- Closes the rear of a hollow robot motor: shields its encoder, guides the end of a cable tube and gives the cables a smooth way in.
- Datum: the brake's rear face, with a Ø74 recess 1.5 mm deep and two M3 threads on Ø100, at 45° and 225°.
- Behind that face, up to 9 mm: the motor shaft with a Ø67 encoder ring, at up to 3,200 rpm; and inside it the cable tube, bore 46.5 mm, turning slowly through more than a full turn.
- The encoder's reader sits at 0°, 34 to 48 mm from the axis, 30 mm wide and 9 mm high. Its lead goes outward.
- The cable bundle is up to 26 mm thick and twists. A tie with an M5 eye must hold it just behind this part; the screw reaches in 10 mm.
- 2,400 a year; dry, 0 to 40 °C.

A slowly turning steel tube and a twisting bundle both rub here, so the material should slide well without grease. Acetal does, and it turns and mills cleanly. At 2,400 a year, turning from tube avoids a mould and holds the nozzle's fit.

A ring groove 10 mm deep clears the ends of shaft and tube by 1 mm, and the encoder ring by 1 mm all round. The nozzle left inside it is 46.2 mm in diameter and bears the tube with 0.3 mm of play. Its 40 mm bore opens to the rear in a 6 mm radius, so the bundle never bends over an edge.

A window 32 mm wide lets the reader and its lead out. A low spigot centres the cap in the brake's recess, and the two M3 heads are sunk. The M5 thread for the tie stands 48 mm out at −45°, clear of the window, where the full 13 mm of height gives the screw its 10 mm.

CAD program (FreeCAD, mm):

```python
"""Tail cap large. Covers the encoder, bears the sleeve's tail, and gives the bundle a round mouth that stands still."""

import math
import FreeCAD as App
import Part
from FreeCAD import Vector

LEAD = 0.5  # lead-in chamfer
PILOT_PLAY = 0.12
CLEAR = {3: 3.4, 4: 4.5, 5: 5.5, 6: 6.6, 8: 9, 10: 11, 16: 18}
COUNTERBORE = {3: 6, 4: 8, 5: 10, 6: 11, 8: 14}
UP = Vector(0, 0, 1)
DOWN = Vector(0, 0, -1)


def cos(angle):
    return math.cos(math.radians(angle))


def sin(angle):
    return math.sin(math.radians(angle))


def ring(pcd, count, z=0, start=None):
    """Places on a bolt circle, astride the x axis unless a start angle is given."""
    start = 180 / count if start is None else start
    return [Vector(pcd / 2 * cos(start + 360 * k / count), pcd / 2 * sin(start + 360 * k / count), z) for k in range(count)]


sleeve = (50, 2)  # diameter, wall
bundle = 40  # bore of cable bush and tail cap
bearing = (60, 78, 10)  # bore, diameter, width
reader = (14, 30, 9)  # radial, across, high
cap_size = (112, 3, 6)  # diameter, thickness behind the encoder, radius of the mouth

CAP_GRIP = 5
SLEEVE_SKIM = 0.5
CAP_SPIGOT, CAP_PLAY, CAP_TIE = 1.2, 0.3, (48, -45)  # tail cap: its spigot, its play in the sleeve, radius and angle of the screw of its tie

tail_bore = sleeve[0] - 2 * sleeve[1] + SLEEVE_SKIM
cap_height = reader[2] + 1 + cap_size[1]
encoder_radius = (bearing[0] - 3) / 2 + 5
cap_register = 2 * encoder_radius + 7


def turned(points):
    """Revolves a closed outline of (r, z) points with square corners; a third number chamfers that corner, a negative one rounds it."""
    corners = [Vector(p[0], 0, p[1]) for p in points]
    bends, ends = [], []
    for k, p in enumerate(points):
        corner = corners[k]
        if len(p) == 2:
            bends.append([])
            ends.append((corner, corner))
            continue
        size = abs(p[2])
        back = (corners[k - 1] - corner).normalize() * size
        ahead = (corners[(k + 1) % len(corners)] - corner).normalize() * size
        start, end = corner + back, corner + ahead
        if p[2] < 0:
            middle = corner + (back + ahead) * (1 - math.sqrt(0.5))
            bends.append([Part.Arc(start, middle, end).toShape()])
        else:
            bends.append([Part.makeLine(start, end)])
        ends.append((start, end))
    edges = []
    for bend, here, after in zip(bends, ends, ends[1:] + ends[:1]):
        edges += bend + [Part.makeLine(here[1], after[0])]
    section = Part.Face(Part.Wire(edges))
    return section.revolve(Vector(0, 0, 0), UP, 360)


def sink(part, places, d, depth, direction=DOWN):
    """Flat-bottomed holes, from each place down."""
    for at in places:
        part = part.cut(Part.makeCylinder(d / 2, depth, at, direction))
    return part


def cap_screws(z=0):
    return ring(cap_size[0] - 12, 2, z, 45)


def cap_groove():
    """Room for the ends of sleeve and shaft and for the encoder ring: the nozzle inside it, its diameter, its floor."""
    return tail_bore - CAP_PLAY, 2 * encoder_radius + 2, -reader[2] - 1


def tail_cap_profile():
    (d, _, mouth), bore, spigot, low = cap_size, bundle / 2, (cap_register - PILOT_PLAY) / 2, -cap_height
    return [(bore, low, -mouth), (d / 2, low, -2), (d / 2, 0, LEAD), (spigot, 0), (spigot, CAP_SPIGOT, 0.3), (bore, CAP_SPIGOT, LEAD)]


nozzle, room, floor = cap_groove()
threads, m = ring(2 * CAP_TIE[0], 1, -cap_height, CAP_TIE[1]), 5  # for a harness tie

cap = turned(tail_cap_profile())
cap = cap.cut(turned([(nozzle / 2, floor), (room / 2, floor), (room / 2, CAP_SPIGOT), (nozzle / 2 - LEAD, CAP_SPIGOT), (nozzle / 2, CAP_SPIGOT - LEAD)]))
# window for the reader and its lead
across = reader[1] + 2
cap = cap.cut(Part.makeBox(cap_size[0], across, cap_height, Vector((nozzle + room) / 4, -across / 2, floor)))
cap = sink(cap, cap_screws(), CLEAR[3], CAP_GRIP)
cap = sink(cap, cap_screws(-CAP_GRIP), COUNTERBORE[3], cap_height)
cap = sink(cap, threads, m, cap_height, UP)

result = cap.removeSplitter()
Part.show(result)
```
